- Front end of a small servo motor: bolts it to the machine and holds the front bearing. 20,000 a year.
- Datum: mounting face, z = 0, rearward positive.
- Machine plate: 30 H7 through bore, two M4 screws on a 46 mm circle at 135° and 315°, heads behind a 40 mm square flange.
- Two M3 tie screws come from the rear on the same circle at 45° and 225°; tips at z = 2.5.
- Bearing 10 x 22 x 6 at z = -0.1 to 5.9. Its outer ring slides; a wave washer for a 22 mm bearing works in 0.7 mm ahead of it.
- A 9 x 17 x 3 shaft seal may be added from the front. A pulley stops at z = -5.
- Motor housing: face at z = 8, bore 36 mm, sealed by a 35 x 0.7 O-ring.
- Coil insulation, 33.5 mm across, reaches forward to z = 6.7.
- Bearing load 100 N radial; IP65 with the seal.

The bearing, the pilot and the housing must share one axis, so all three fits belong on one piece. At 20,000 a year a die pays, and A380 is cast close to shape and turned from both sides.

The M4 corners are 5 mm thick and open behind for the screw heads. The other two corners run the full 8 mm and are tapped, so each tie screw has 5.5 mm of thread.

A 25 mm boss leaves 1.5 mm of wall round the bearing. Ahead of it a shoulder, 15.5 mm in bore, carries the wave washer on one side and stops the seal on the other. The seal's collar ends at z = -4.5, so a pulley stays 0.5 mm clear.

The rear spigot is 35.97 mm across. Its groove squeezes the O-ring's 0.7 mm cord by 0.2 mm. Inside, it is bored to 33.7 mm to clear the insulation, which leaves 0.65 mm under the groove; that bore must run true.

The model, in CadQuery:

```python
"""Front shield."""

from math import radians, tan
import cadquery as cq

FRAME = 40
CORNER_R = 1.5
RELIEF_R = 4
RELIEF_AT = 12.3
BOLT_CIRCLE = 46
MOUNT_HOLE = 4.5
MOUNT_ANGLE, TIE_ANGLE = 135, 45
FLANGE_T = 5
PILOT_D, PILOT_H = 30, 2.5
COLLAR_D, COLLAR_H = 20, 4.5
SEAL_BORE = 17  # for the optional shaft seal, which this motor lacks
SEAL_DEPTH, SEAL_LIP_D = 3, 15.5  # the lip stops that seal short of the bearing
FRONT_L = 8
DRAFT, CORE_DRAFT = 1, 3
LEAD_IN = 0.3
SLIP = 0.03  # play of a spigot in its bore
BORE = 36  # of the motor housing, which takes the rear spigot
SPIGOT_L, SPIGOT_ID = 2.5, 33
ORING_ID = 35
GROOVE_D, GROOVE_W, GROOVE_AT = ORING_ID, 1.1, 0.6
FRONT_BOSS_D, FRONT_BOSS_END, FRONT_WEB = 25, 5.7, 3.5
RIM_ROOM_D, RIM_ROOM_DEPTH = 33.7, 4.7  # the spigot is bored to clear the coil insulation, and leaves the coils 1.5 of air
POCKET_R = 0.8
FRONT_BEARING = (10, 22, 6, 13.8, 14.3)  # 6900
FRONT_BEARING_X = -0.1
WAVE_GAP = 0.7


def lean(height, angle=DRAFT):
    return height * tan(radians(angle))


def turned(*points):
    """Solid of revolution about the axis, from (radius, z) corners."""
    return cq.Workplane("XZ").polyline(points).close().revolve(360, (0, 0, 0), (0, 1, 0))


def body_outline():
    """The square frame, relieved behind the two mounting holes."""
    h, r = FRAME / 2, RELIEF_AT
    corners = [(h, h), (-r, h), (-r, r), (-h, r), (-h, -h), (r, -h), (r, -r), (h, -r), (h, h)]
    return (
        cq.Sketch()
        .polygon(corners)
        .vertices("not (>X or <X or >Y or <Y)")
        .fillet(RELIEF_R)
        .reset()
        .vertices(">X or <X or >Y or <Y")
        .fillet(CORNER_R)
        .reset()
    )


def cast_frame(length):
    """The frame's outline as a shield has it, drafted toward the rear."""
    return cq.Workplane("XY").placeSketch(body_outline()).extrude(length, taper=DRAFT)


def spigot(shoulder, way):
    """Outer edge of a spigot with its O-ring groove, from the shoulder to the tip."""
    r, root = (BORE - SLIP) / 2, GROOVE_D / 2
    edge = [(r, 0), (r, GROOVE_AT), (root, GROOVE_AT), (root, GROOVE_AT + GROOVE_W), (r, GROOVE_AT + GROOVE_W),
            (r, SPIGOT_L - LEAD_IN), (r - LEAD_IN, SPIGOT_L)]
    return [(radius, shoulder + way * z) for radius, z in edge]


def cored_pocket(boss_d, boss_end, mouth, floor):
    """The cast ring pocket between a shield's bearing boss and its spigot."""
    inner = boss_d / 2 + lean(abs(floor - boss_end), CORE_DRAFT)
    taper = lean(abs(floor - mouth), CORE_DRAFT)
    pocket = turned((inner - taper, mouth), (inner, floor), (SPIGOT_ID / 2 - taper, floor), (SPIGOT_ID / 2, mouth))
    return pocket.faces("<Z").edges().fillet(POCKET_R)


def rim_room(tip, way):
    """The bore in a spigot that takes the insulators' rim; way points into it."""
    r, floor = RIM_ROOM_D / 2, tip + way * RIM_ROOM_DEPTH
    return turned((r - 1, tip), (r + LEAD_IN, tip), (r, tip + way * LEAD_IN), (r, floor), (r - 1, floor))


seat, seal, floor = FRONT_BEARING[1] / 2, SEAL_BORE / 2, FRONT_BEARING_X - WAVE_GAP
lip, stop = SEAL_LIP_D / 2, SEAL_DEPTH - COLLAR_H

flange = cq.Sketch().rect(FRAME, FRAME).vertices().fillet(CORNER_R).reset()
pilot = turned((0, 0), (PILOT_D / 2, 0), (PILOT_D / 2, LEAD_IN - PILOT_H), (PILOT_D / 2 - LEAD_IN, -PILOT_H), (COLLAR_D / 2, -PILOT_H),
               (COLLAR_D / 2, LEAD_IN - COLLAR_H), (COLLAR_D / 2 - LEAD_IN, -COLLAR_H), (0, -COLLAR_H))
bearing_bore = turned((0, -COLLAR_H), (seal + LEAD_IN, -COLLAR_H), (seal, LEAD_IN - COLLAR_H), (seal, stop), (lip, stop), (lip, floor), (seat, floor),
                      (seat, FRONT_BOSS_END - LEAD_IN), (seat + LEAD_IN, FRONT_BOSS_END), (0, FRONT_BOSS_END))
mount_holes = cq.Workplane("XY").polarArray(BOLT_CIRCLE / 2, MOUNT_ANGLE, 360, 2).circle(MOUNT_HOLE / 2).extrude(FRONT_L)
ties = cq.Workplane("XY").polarArray(BOLT_CIRCLE / 2, TIE_ANGLE, 360, 2)
tie_holes = ties.circle(3 / 2).extrude(FRONT_L, combine=False)  # M3
tie_lead_ins = (
    cq.Workplane("XY")
    .polarArray(BOLT_CIRCLE / 2, TIE_ANGLE, 360, 2)
    .circle(3 / 2 + LEAD_IN)
    .extrude(LEAD_IN, taper=45)
)

result = (
    cq.Workplane("XY")
    .placeSketch(flange)
    .extrude(FLANGE_T, taper=DRAFT)
    .union(cast_frame(FRONT_L))
    .union(pilot)
    .union(turned((0, FRONT_L), *spigot(FRONT_L, 1), (0, FRONT_L + SPIGOT_L)))
    .cut(cored_pocket(FRONT_BOSS_D, FRONT_BOSS_END, FRONT_L + SPIGOT_L, FRONT_WEB))
    .cut(cq.Workplane("XY", origin=(0, 0, FRONT_BOSS_END)).circle(FRONT_BOSS_D / 2 + 1).extrude(FRONT_L))
    .cut(rim_room(FRONT_L + SPIGOT_L, -1))
    .cut(bearing_bore)
    .cut(mount_holes)
    .cut(tie_holes)
    .cut(tie_lead_ins)
)
```
